A laboratory trims its pipette with a 2.5 mm hexagon key from behind; this small shaft passes the turn on. It lies square to the piston, and distances are from the piston's axis.

- Frame: a bore of 5.67 mm, widening to 7.16 mm between 7.5 and 9.8 mm out. The shaft goes in from outside.
- Handle: two ribs at 10.06 mm then keep it in.
- Driven ring: crown teeth of module 0.55 at radii of 4.7 to 5.95 mm. Their crests lie 1.95 mm below the shaft's axis and their gap floors 3.15 mm below; both shift 0.26 mm up or down with the trim.
- Piston flange: 4.5 mm in radius, wandering up to 0.2 mm, passes the shaft's inner end.

The ring's 8.2 N spring load rubs at two faces, so the teeth carry about 2 × 0.25 × 8.2 = 4 N. A 5.5 x 1 mm O-ring in the wider bore must keep the shaft from creeping. Steamed at 121 °C; 50,000 a year.

The shaft enters through a 5.67 mm bore, teeth first, and that limits the tooth count. Eight teeth of module 0.55 have a tip circle of 5.39 mm; nine would need 5.94 mm. They overlap the crown by 0.75 mm at mid trim and by 0.48 mm when the ring is lowest. They end 5.05 mm from the piston's axis, 0.55 mm clear of its flange.

Behind the teeth a 5.55 mm neck runs in the bore. In the wider part it leaves (7.16 - 5.55) / 2 = 0.805 mm for the 1 mm O-ring, a squeeze of about 20% that gives the holding friction. A 7 mm head shuts the O-ring in and meets the handle's ribs.

The key socket is 2.6 mm across flats and stops 1.1 mm short of the teeth. Its corners measure 3.0 mm and the teeth's root circle 3.08 mm, so running on would leave almost no wall.

PEI, injection moulded, is stiff and stands the steam. A flat on the head keeps the gate mark off the bore.

The part in FreeCAD (millimetres):

```python
"""Calibration pinion. Z runs outward along the shaft; z = 0, where the teeth meet the neck, lies 6.3 mm from the piston's axis."""

import math

import FreeCAD as App
import Part
from FreeCAD import Vector

CROWN_MODULE = 0.55
KEY_TEETH = 8
KEY_D = 7
KEY_NECK = 5.55
KEY_L = 3.6
KEY_HEAD = 1.1
KEY_FACE = 1.25
KEY_FLAT = 3.1


def polar(r, angle):
    return Vector(r * math.cos(angle), r * math.sin(angle), 0)


def hexagon(across_flats):
    radius = across_flats / 2 / math.cos(math.pi / 6)
    return Part.Face(Part.makePolygon([polar(radius, k * math.pi / 3) for k in range(6)] + [polar(radius, 0)]))


def gear(teeth, module, thinned, addendum=0.9):
    """The outline of an involute gear."""
    pitch = module * teeth / 2
    base, root, tip = pitch * math.cos(math.radians(20)), pitch - 1.2 * module, pitch + addendum * module

    def involute(r):
        a = math.acos(min(base / r, 1))
        return math.tan(a) - a

    def half(r):
        return (math.pi / 2 - thinned / module) / teeth + involute(pitch) - involute(r)

    def point(r, side, k):
        return polar(r, 2 * math.pi * k / teeth + side * half(r))

    middle = (base + tip) / 2
    outline = []
    for k in range(teeth):
        outline += [
            Part.LineSegment(point(root, -1, k), point(base, -1, k)),
            Part.Arc(point(base, -1, k), point(middle, -1, k), point(tip, -1, k)),
            Part.LineSegment(point(tip, -1, k), point(tip, 1, k)),
            Part.Arc(point(tip, 1, k), point(middle, 1, k), point(base, 1, k)),
            Part.LineSegment(point(base, 1, k), point(root, 1, k)),
            Part.Arc(point(root, 1, k), polar(root, 2 * math.pi * (k + 0.5) / teeth), point(root, -1, k + 1)),
        ]
    return Part.Face(Part.Wire([curve.toShape() for curve in outline]))


neck = Part.makeCylinder(KEY_NECK / 2, KEY_L - KEY_HEAD)
head = Part.makeCylinder(KEY_D / 2, KEY_HEAD, Vector(0, 0, KEY_L - KEY_HEAD))
head = head.cut(Part.makeBox(KEY_D, 2 * KEY_D, 2 * KEY_L, Vector(KEY_FLAT, -KEY_D, 0)))
crown = gear(KEY_TEETH, CROWN_MODULE, thinned=0.07).extrude(Vector(0, 0, -KEY_FACE))
pinion = neck.multiFuse([head, crown]).removeSplitter()

socket = hexagon(2.6).extrude(Vector(0, 0, KEY_L))  # for an ISO 2936 key of 2.5
socket.translate(Vector(0, 0, KEY_HEAD))
pinion = pinion.cut(socket)

result = pinion
Part.show(result)
```
